- Frame of a two-finger pneumatic gripper on a robot arm.
- Datum: tool face and tool axis; x forward, y across, z up.
- It hangs from an adapter occupying x 0–20, underside at z −30, with upward M8 threads at x 10, y ±35.
- Cylinder, 95.5 mm square, stands at z −19 on x 76; four M8 screws on a 72 mm square come down from it.
- A 49.9 mm guide bush, 57 mm long, sits under the cylinder on the same axis and needs grease.
- Fingers, 12 mm thick, swing in the plane x 76 on 10 × 80 mm pins along x, at y ±43, z −62. They sweep up to z −43.
- Finger pins must pull out forwards on site.
- A rubber buffer with an M8 stud faces down at x 121.
- Each pin carries 1.5 kN; the load is 320 N at x 76.
- 300 a year.

Pins, bush and cylinder must line up, so everything is cut from one 6061-T6 block, 132 × 108 × 57 mm, in three set-ups. Aluminium spares the arm's payload.

A step at the rear fits under and against the adapter. The load pries on the two M8 screws with 320 × 76 / 10 = 2.4 kN in all, small beside their preload.

A 12.6 mm slot runs right across from below to z −36. It guides the fingers with 0.3 mm a side and clears their sweep by 7 mm. Both pin holes are bored from the front, 81 mm deep, and cross the slot, so each pin is held on both sides of its finger. An M4 set screw from below locks each pin.

The 50 mm bore takes the bush, and a 4 mm drilling from the front brings it grease.

The part in OpenSCAD (millimetres):

```openscad
// Gripper body.

$fn = 96;
eps = 0.01;

LEAD = 0.5;  // lead-in chamfer, and the break of a cut edge that a hand meets
PITCH = [[6, 1], [8, 1.25]];
TAP_DRILL = [[6, 5], [8, 6.8]];
CLEARANCE = [[8, 9]];
COUNTERBORE = [[8, 15]];
STUD = [8, 10];  // thread and length of the studs of bought clamps and buffers

ADAPTER_T = 20;
ADAPTER_BOTTOM = -30;
GRIP_X = 76;
BODY_LENGTH = 132;
BODY_HALF = 54;
BODY_TOP = -19;
BODY_BOTTOM = -76;
BODY_CORNER = 10;
BODY_BOLT_SPOTS = [for (y = [-35, 35]) [ADAPTER_T / 2, y]];
BODY_BOLT_SIZE = 8;
BODY_BOLT_GRIP = 37;  // from the heel's face to the underside of the heads
BODY_BOLT_SUNK = 9;  // depth of the counterbore over the heads
CYLINDER_LENGTH = 79;
PIVOT_Y = 43;
PIVOT_Z = -62;
PIVOT_D = 10;
PIVOT_LENGTH = 80;
PIVOT_SCREWS = [for (side = [1, -1]) [120, side * PIVOT_Y]];
FINGER_SLOT = 12.6;
FINGER_SLOT_TOP = -36;
GUIDE_SEAT = 50;
GREASE_Z = -56;
GREASE_WAY = 4;
NIPPLE_SIZE = 6;
NIPPLE_LENGTH = 5;
CASE_SLEEVE_LENGTH = 5;  // flanged compression limiter
// through case and cylinder into the body
CYLINDER_BOLT_SPOTS = [for (i = [1, -1], j = [1, -1]) [GRIP_X + i * 36, j * 36]];
CYLINDER_BOLT_SIZE = 8;
CYLINDER_BOLT_LENGTH = 100;
CYLINDER_BOLT_GRIP = CYLINDER_LENGTH + CASE_SLEEVE_LENGTH;
PALM_AT = [121, 0];
SET_SCREW = [4, 5];  // ISO 4026

// A rectangle with round corners, extruded upward from z = 0.
module slab(size, corner, height) {
    linear_extrude(height)
        offset(r = corner)
            square([size[0] - 2 * corner, size[1] - 2 * corner], center = true);
}

// A hole under z = 0.
module hole(diameter, depth) {
    translate([0, 0, -depth])
        cylinder(d = diameter, h = depth + eps);
}

// A tapped hole under z = 0, for a screw that reaches length - grip into it.
module tapped(size, length, grip = 0) {
    pitch = lookup(size, PITCH);
    thread = ceil(length - grip + 2 * pitch);
    hole(size, thread);
    hole(lookup(size, TAP_DRILL), ceil(thread + 2 * pitch));
}

module stud_hole() {
    hole(STUD[0], STUD[1] + 2);
    hole(lookup(STUD[0], TAP_DRILL), STUD[1] + 5);
}

// A through bore under z = 0, with a lead-in.
module seat(diameter, depth) {
    hole(diameter, depth + eps);
    translate([0, 0, -LEAD])
        cylinder(r1 = diameter / 2, r2 = diameter / 2 + LEAD + eps, h = LEAD + eps);
}

// Places a hole in the underside, going up.
module from_below(spot) {
    translate([spot[0], spot[1], BODY_BOTTOM])
        rotate([180, 0, 0])
            children();
}

// Places a hole in the front, going back.
module from_front(y, z) {
    translate([BODY_LENGTH, y, z])
        rotate([0, 90, 0])
            children();
}

difference() {
    translate([BODY_LENGTH / 2, 0, BODY_BOTTOM])
        slab([BODY_LENGTH, 2 * BODY_HALF], BODY_CORNER / 2, BODY_TOP - BODY_BOTTOM);

    // step for the adapter
    translate([-ADAPTER_T, -1.5 * BODY_HALF, ADAPTER_BOTTOM])
        cube([2 * ADAPTER_T, 3 * BODY_HALF, BODY_TOP - ADAPTER_BOTTOM + eps]);

    // finger slot
    translate([GRIP_X - FINGER_SLOT / 2, -1.5 * BODY_HALF, BODY_BOTTOM - eps])
        cube([FINGER_SLOT, 3 * BODY_HALF, FINGER_SLOT_TOP - BODY_BOTTOM + eps]);

    // guide bush
    translate([GRIP_X, 0, BODY_TOP])
        seat(GUIDE_SEAT, BODY_TOP - BODY_BOTTOM);

    // grease way and nipple
    from_front(0, GREASE_Z) {
        hole(GREASE_WAY, BODY_LENGTH - GRIP_X);
        tapped(NIPPLE_SIZE, NIPPLE_LENGTH);
    }

    // clearance holes and counterbores of the body's bolts
    for (spot = BODY_BOLT_SPOTS)
        from_below(spot) {
            hole(lookup(BODY_BOLT_SIZE, CLEARANCE), BODY_BOLT_GRIP + BODY_BOLT_SUNK + eps);
            hole(lookup(BODY_BOLT_SIZE, COUNTERBORE), BODY_BOLT_SUNK);
        }

    // cylinder bolts
    for (spot = CYLINDER_BOLT_SPOTS)
        translate([spot[0], spot[1], BODY_TOP])
            tapped(CYLINDER_BOLT_SIZE, CYLINDER_BOLT_LENGTH, CYLINDER_BOLT_GRIP);

    // finger pivots
    for (side = [1, -1])
        from_front(side * PIVOT_Y, PIVOT_Z) {
            hole(PIVOT_D, PIVOT_LENGTH + 1);
            hole(PIVOT_D - 0.2, PIVOT_LENGTH + 3);
        }

    // set screws of the pivots
    for (spot = PIVOT_SCREWS)
        from_below(spot)
            hole(SET_SCREW[0], PIVOT_Z - BODY_BOTTOM);

    // palm buffer
    from_below(PALM_AT)
        stud_hole();
}
```
